Until a dealer adds an encoder, the 50 mm opening at the rear of a servo motor must stay shut against coolant spray. The seat is a flat boss 78 across with three M3 threads, 5.5 deep, at radius 33, the first at 90°. An O-ring of 1.5 mm cord lies in a groove 1.2 deep, 57.5 across outside. Screws are 6 long. No load but the O-ring's push and a stray knock. 5,000 a year, removed once at most.

A flat disc does the whole job, because the groove is in the seat. It is 5052-H32, pierced and blanked in one stroke, then painted against coolant.

It is 78 across, flush with the boss, so there is no edge to catch. The thickness is 2 mm: stiff enough between three screws to press the O-ring down to 1.2, and thin enough that 4 mm of each screw is left for the thread without touching bottom. The 3.4 mm holes leave 4.3 mm of metal to the rim, and lie outside the O-ring, so the screws need no seals of their own.

CAD program (FreeCAD, mm):

```python
"""Encoder blank."""

import math
import FreeCAD as App
import Part
from FreeCAD import Vector

CLEARANCE = {2.5: 2.9, 3: 3.4, 4: 4.5, 5: 5.5}
ENCODER_BOSS_D = 78
ENCODER_SCREW_R = 33
BLANK_T = 2


def polar(r, degrees):
    return r * math.cos(math.radians(degrees)), r * math.sin(math.radians(degrees))


def circle_of(r, count, start=0):
    return [polar(r, start + 360 * k / count) for k in range(count)]


BLANK_SCREWS = circle_of(ENCODER_SCREW_R, 3, 90)
d = ENCODER_BOSS_D
places = BLANK_SCREWS
hole_d = CLEARANCE[3]
thickness = BLANK_T

part = Part.makeCylinder(d / 2, thickness)
for x, y in places:
    part = part.cut(Part.makeCylinder(hole_d / 2, thickness + 2, Vector(x, y, -1)))

result = part
Part.show(result)
```
